Two folding doors on a wet stone-cutting machine meet with a 3 mm gap, and spray comes through it. Design the piece that stops it.

- Datum: x = 0 in the middle of the gap, y = 0 on the doors' outer face with y running inward, z = 0 at the doors' foot.
- Both doors are 1.5 mm steel sheet, 520 mm high, with edges turned inward to y = 21.5.
- The piece rides on the right door. The flat inner face there is free from x = 3 to x = 113, and from z = 22 to z = 518.
- Either door may open first. Each turns about a vertical pin 30 mm from x = 0, so its meeting edge swings inward while the pin slides away from the middle.
- Load: spray and the odd knock. Water and stone slurry all day.
- 30 a year.

The piece has to reach across the gap without trapping the left door. I bend it from 1.5 mm DC01 as a Z. One flange lies on the inner face of the right door, a web at x = 6 runs inward past the turned edge, and a second flange comes back across the gap to x = -10. It laps the left door by 8.5 mm.

The lap stands 7 mm behind the doors' turned edges. As a door starts to fold, its edge moves inward by 28.5 mm times the sine of its angle, which reaches 7 mm only at 14 degrees. By then the pin has slid well over 8.5 mm, so the edge is already clear of the lap.

The web and the flange on the door are 446 mm long, from z = 37 to z = 483, which clears the fittings at the foot. But the gap is 520 mm high, and a lap of that length would leave 37 mm at each end open to the spray. So the lap alone runs on, from z = 3 to z = 517, as a flat strip from x = -10 to x = 4 beyond the ends of the web. There it passes 7 mm behind the fittings, which reach in to y = 21.5. Five M5 screws, 104 mm apart, hold it to the door. Laser and brake make it without any tooling, and it is powder-coated against the slurry.

CAD program (FreeCAD, mm):

```python
"""Door baffle. Keeps the spray from the gap between the doors, and stands far enough behind it for either door to open first.

Drawn where it sits in the machine: the doors' outer face (y = 0 in the brief) is at y = -240 here, and their foot (z = 0) at z = 640.
"""

import FreeCAD as App
import Part
from FreeCAD import Vector

CLEARANCE = {3: 3.4, 4: 4.5, 5: 5.5, 6: 6.6, 8: 9, 10: 11}
THIN = 1.5
FRONT_Y = -240
LEAF_GAP = 3
LEAF_Z = 900
STILE_D = 20
LEAF_D = THIN + STILE_D
BAFFLE_X, BAFFLE_PITCH, BAFFLE_LAP, BAFFLE_GAP = 45, 104, 10, 7
LAP_L, LAP_EDGE = 514, 4  # the lap ends 3 mm from the doors' foot and top; past the web its edge stays clear of the bend


def outline(z, corners):
    """A face at height z through square corners (x, y, radius)."""
    points = [Vector(x, y, z) for x, y, radius in corners]
    bends = []
    for i, point in enumerate(points):
        radius = corners[i][2]
        back_way = (points[i - 1] - point).normalize()
        next_way = (points[(i + 1) % len(points)] - point).normalize()
        start, end = point + back_way * radius, point + next_way * radius
        centre = start + next_way * radius
        bends.append((start, centre, end))
    edges = []
    for i, (start, centre, end) in enumerate(bends):
        radius = corners[i][2]
        if radius:
            middle = centre + (points[i] - centre).normalize() * radius
            edges.append(Part.Arc(start, middle, end).toShape())
        edges.append(Part.LineSegment(end, bends[(i + 1) % len(bends)][0]).toShape())
    return Part.Face(Part.Wire(edges))


web, back, length = LEAF_GAP + 2 * THIN, FRONT_Y + LEAF_D + BAFFLE_GAP, 4 * BAFFLE_PITCH + 30
front = FRONT_Y + THIN

# the section of the bent sheet; inside radii are one thickness
section = outline(LEAF_Z - length / 2, [
    (-BAFFLE_LAP, back, 0),
    (web, back, THIN),
    (web, front, 2 * THIN),
    (BAFFLE_X + 12, front, 0),
    (BAFFLE_X + 12, front + THIN, 0),
    (web + THIN, front + THIN, THIN),
    (web + THIN, back + THIN, 2 * THIN),
    (-BAFFLE_LAP, back + THIN, 0),
])
baffle = section.extrude(Vector(0, 0, length))

# the lap alone runs on, behind the fittings
lap = Part.makeBox(BAFFLE_LAP + LAP_EDGE, THIN, LAP_L, Vector(-BAFFLE_LAP, back, LEAF_Z - LAP_L / 2))
baffle = baffle.fuse(lap).removeSplitter()

# Clearance holes
holes = [
    Part.makeCylinder(CLEARANCE[5] / 2, 2 * THIN, Vector(BAFFLE_X, FRONT_Y, LEAF_Z + k * BAFFLE_PITCH), Vector(0, 1, 0))
    for k in range(-2, 3)
]
baffle = baffle.cut(holes).removeSplitter()

result = baffle
Part.show(result)
```
